- Foot of a model yacht's mast, standing on deck.
- Datum: the mast's axis on the deck; x aft.
- Mast: aluminium tube, 8 mm outside and 6 inside, with a 2.2 mm hole athwart, 6.5 mm above its lower end.
- An M2 bolt, 16 mm long, with a lock nut 2.2 mm high goes through that hole.
- Deck: threads for M2 screws at x = ±10 on the centreline; screw heads are 4 mm across.
- A 2.2 mm cable comes down the mast's front and bends away from it between 26 and 17 mm above the deck.
- The stays press the mast down with 44 N in a knockdown, and a little more from being set up.
- The mast is taken off for transport. Sun and water.
- Yearly need: one.

A socket on a flange, needed once, is printed in PA12, which is tough and isn't harmed by water.

The flange is 28 x 17 mm and 2.5 thick, with holes for the two deck screws; their heads clear the socket by 1.5 mm. The mast stands on this floor. Its tube end has 22 mm² of face, so 44 N presses with only 2 MPa.

The socket is 13 mm outside with an 8.2 mm bore, which leaves walls of 2.4 mm and lets the mast slide in by hand. It is 14 mm high, under the cable's bend. The cross bolt sits 9 mm above the deck. Round bosses give its head and nut flat faces 13.6 mm apart, so the 16 mm bolt just fills its nut.

The model, in FreeCAD:

```python
"""Mast step."""

import FreeCAD as App
import Part
from FreeCAD import Vector

PIN_HOLE = 2.2
FOOT_THICK, FOOT_SCREW_AT = 2.5, 10
M2_HOLE = 2.4
STEP_D = 13
STEP_HEIGHT = 14
STEP_BOLT_Z = 9
COLLAR_BORE = 8.2
UP = Vector(0, 0, 1)
ALONG_Y = Vector(0, 1, 0)


def cross_cylinder(d, length):
    """A cylinder along y, centred on the axis of the bolt."""
    return Part.makeCylinder(d / 2, length, Vector(0, -length / 2, STEP_BOLT_Z), ALONG_Y)


foot_r = 17 / 2
foot_end = FOOT_SCREW_AT + 4
foot_x = foot_end - foot_r
outline = Part.Wire([
    Part.LineSegment(Vector(-foot_x, -foot_r, 0), Vector(foot_x, -foot_r, 0)).toShape(),
    Part.Arc(Vector(foot_x, -foot_r, 0), Vector(foot_end, 0, 0), Vector(foot_x, foot_r, 0)).toShape(),
    Part.LineSegment(Vector(foot_x, foot_r, 0), Vector(-foot_x, foot_r, 0)).toShape(),
    Part.Arc(Vector(-foot_x, foot_r, 0), Vector(-foot_end, 0, 0), Vector(-foot_x, -foot_r, 0)).toShape(),
])
part = Part.Face(outline).extrude(UP * FOOT_THICK)
for x in (-FOOT_SCREW_AT, FOOT_SCREW_AT):
    part = part.cut(Part.makeCylinder(M2_HOLE / 2, FOOT_THICK + 2, Vector(x, 0, -1)))

part = part.fuse(Part.makeCylinder(STEP_D / 2, STEP_HEIGHT)).removeSplitter()
part = part.fuse(cross_cylinder(2 * 2.8, STEP_D + 0.6)).removeSplitter()
part = part.cut(Part.makeCylinder(COLLAR_BORE / 2, STEP_HEIGHT, Vector(0, 0, FOOT_THICK)))

top_edges = [e for e in part.Edges if abs(e.CenterOfMass.z - STEP_HEIGHT) < 0.01]
part = part.makeChamfer(0.5, top_edges)
part = part.cut(cross_cylinder(PIN_HOLE, 20))

result = part
Part.show(result)
```
